Air must get into a paint cup through its lid, at up to about 100 ml a minute, without paint splashing out when the gun is swung or briefly turned over. This part pushes by hand into a round well in the middle of the polypropylene lid, 9 mm across at the mouth, narrowing by 0.04 mm per mm to a floor 6.5 mm down, where a 1.2 mm hole sits 2.5 mm off centre. It has to come out with a fingernail for washing in thinner, and 60,000 are wanted each year.

Splashes come up through the hole in the well's floor, so the way out should not be in line with it. I put a 1.2 mm vent on the axis and carry it down in a spout, 3 mm long. If the gun is turned over, paint gathers round the spout, and about 0.09 ml fits there before it reaches the opening. At 100 ml a minute the air moves at 1.5 m/s, which costs only a few pascals.

The plug is moulded in HDPE, which bears thinner and gives a little. Its hollow skirt, about 1 mm thick, has the well's own taper and is 0.1 mm larger, so it touches after 1.5 mm and is squeezed by 0.1 mm at 4 mm. The head then stands 0.6 mm off the lid, enough for a fingernail, and at 13 mm across it overhangs the well all round. The squeeze alone wouldn't stop it there: the last 0.6 mm takes only 0.024 mm more, less than the mouldings vary, so a firm thumb could push the head flat onto the lid and leave no room for the nail. Three pips under the head, 0.6 mm high and 1.5 mm across, centred 5.7 mm from the axis, therefore rest on the lid. They bear a push of 100 N at 19 MPa, and HDPE yields at about 25; pips 1 mm across would see 42 MPa and be crushed. The skirt ends 2.5 mm above the floor and leaves the drain free.

CAD program (FreeCAD, mm):

```python
"""Vent plug."""

import FreeCAD as App
import Part
from FreeCAD import Vector

WALL = 1.3
WELL_D = 9
VENT_D = 1.2
WELL_TAPER = 0.04  # on the diameter: the plug wedges in it
VENT_GRIP, VENT_GAP = 4, 0.6  # the plug's length in the well, and room for a fingernail under its head
HEAD_D = 13
PIP_D, PIP_R = 1.5, 5.7  # three pips under the head, and their distance from the axis
SPOUT_D, SPOUT_LENGTH = 3, 3  # it hangs into the well, so that what splashes in can't run out

under_head = VENT_GRIP + VENT_GAP

# half of the section, as (radius, z)
section = [
    (VENT_D / 2, under_head - SPOUT_LENGTH),
    ((SPOUT_D - 0.2) / 2, under_head - SPOUT_LENGTH),
    (SPOUT_D / 2, under_head),
    ((WELL_D - 2.2) / 2, under_head),
    ((WELL_D - 2) / 2, 0),
    ((WELL_D + 0.1 - WELL_TAPER * VENT_GRIP) / 2, 0),
    ((WELL_D + 0.1 + WELL_TAPER * VENT_GAP) / 2, under_head),
    (HEAD_D / 2, under_head),
    (HEAD_D / 2, under_head + WALL),
    (VENT_D / 2, under_head + WALL),
]
outline = Part.makePolygon([Vector(r, 0, z) for r, z in section + section[:1]])
plug = Part.Face(outline).revolve(Vector(0, 0, 0), Vector(0, 0, 1), 360)

# the pips rest on the lid and keep the fingernail's room; they run up into the head
pip = Part.makeCylinder(PIP_D / 2, VENT_GAP + WALL / 2, Vector(PIP_R, 0, VENT_GRIP))
pips = [pip.rotated(Vector(0, 0, 0), Vector(0, 0, 1), angle) for angle in (0, 120, 240)]

result = plug.multiFuse(pips)
Part.show(result)
```
